Bar supports hang at nine heights on this sleeve, which covers the upper part of a rack's left front upright, a 75 mm square tube. Datum: the upright's axis, at the sleeve's lower end. Spacers end 50 mm ahead of and 49 mm behind the axis, at heights of 11.5, 311.5, 611.5 and 859.5 mm, each tapped for an M8 countersunk screw. A support's 25 mm pin points rearward, its axis 5 mm toward the rack's middle and its tip 40 mm ahead of the upright's axis. It rests at 35.5 mm and every 75 mm above, with a second pin 150 mm higher. It must rise 20 mm or more before it can be drawn toward the middle. The supports slide on plastic faces 57 mm ahead and behind and 48.5 mm inward. A pin can bring 4.5 kN. The top frame joint begins at 960 mm. Another sleeve ends 1 mm below this one, whose lower end roofs that sleeve's open top slot. Yearly need: 500.

The sleeve must be open outward to slide over the upright, and must let pins out inward, so it is a U with hooked slots. I laser-cut 6 mm S235 flat and fold it at 7.5 mm inside radius. It is 112 mm deep outside, which leaves the supports 1 mm a side.

Each slot is 26 mm wide. Its round pocket drops 26 mm below a level mouth, so the pin must rise about 26 mm. The mouth runs through the bend and into the web, to 15 mm ahead of the axis, well past the pin's tip; the rest of the web stays whole. The pocket floor bears 4,500 / (25 x 6) = 30 MPa.

Slots take 52 mm of each 75 mm. The 23 mm lands between them hold the 18.4 mm countersinks, so no screw head stands in a support's way. The length is 884.5 mm. Zinc plating suits a face that plastic rubs; a thick paint would wear off.

The part in CadQuery (millimetres):

```python
"""Left upper channel.

Heights are from the floor, 1219.5 mm below the sleeve's lower end; x = y = 0 is the upright's axis, and -y is ahead.
"""

import cadquery as cq

SIDES = (-1, 1)
TUBE = 75
HALF = TUBE / 2
SHEET = 6
BEND_R = 7.5
M8_HOLE = 9
M8_SINK = 18.4
PIN_D = 25
PIN_X = -5
SLOT_W, SLOT_Z, SLOT_PITCH, SLOT_COUNT, TOOTH_R, NOTCH_Y = 26, 430, 75, 22, 3, -15
SLOT_PLAY = (SLOT_W - PIN_D) / 2
SLOTS = [SLOT_Z + SLOT_PLAY + k * SLOT_PITCH for k in range(SLOT_COUNT)]  # pockets' centres, the first 11 in the sleeve below; the last two take only a support's second pin
SPACER_OUT = 12.5
CHANNEL_W, CHANNEL_WEB = TUBE + 2 * (SPACER_OUT + SHEET), -47.5
CHANNEL_JOINT = SLOTS[10] + 1.5 * SLOT_W  # this sleeve's lower end, level with the roof of the top slot in the sleeve below
UPPER_CHANNEL = (CHANNEL_JOINT, 2104)
LAND = (SLOT_PITCH - SLOT_W) / 2  # from a pocket's centre down to the screw under it
UPPER_SCREWS = [SLOTS[k] - LAND for k in (11, 15, 19)] + [UPPER_CHANNEL[1] - 25]


def slot_outline(mouth):
    """A hooked slot about its pocket's centre; the mouth runs to x = -mouth."""
    r = SLOT_W / 2
    return (
        cq.Workplane("XZ", origin=(0, NOTCH_Y, 0))
        .moveTo(-mouth, r)
        .lineTo(-r - TOOTH_R, r)
        .tangentArcPoint((TOOTH_R, -TOOTH_R))
        .lineTo(-r, 0)
        .threePointArc((0, -r), (r, 0))
        .lineTo(r, SLOT_W)
        .tangentArcPoint((-r, r))
        .lineTo(-mouth, SLOT_W + r)
        .close()
    )


def u_section(web, edge, width, ends, thickness):
    """Bent sheet that wraps the upright and is open toward +x."""

    def block(inset):
        return (
            cq.Workplane("XY", origin=(web + inset, 0, ends[0]))
            .box(edge - web - inset, width - 2 * inset, ends[1] - ends[0], centered=(False, True, False))
            .edges("|Z and <X")
            .fillet(BEND_R + thickness - inset)
        )

    return block(0).cut(block(thickness))


def channel(ends, screws):
    part = u_section(CHANNEL_WEB, HALF, CHANNEL_W, ends, SHEET)
    slot = slot_outline(TUBE).extrude(TUBE)
    for z in SLOTS:
        if ends[0] < z < ends[1]:
            part = part.cut(slot.translate((PIN_X, 0, z)))
    for k in SIDES:
        flange = cq.Plane(origin=(0, k * CHANNEL_W / 2, 0), xDir=(0, 0, 1), normal=(0, k, 0))
        part = (
            part.copyWorkplane(cq.Workplane(flange))
            .pushPoints([(z, 0) for z in screws])
            .cskHole(M8_HOLE, M8_SINK, 90, depth=SHEET)
        )
    return part


def make_right_upper_channel():
    return channel(UPPER_CHANNEL, UPPER_SCREWS)


result = make_right_upper_channel().mirror("YZ")
```
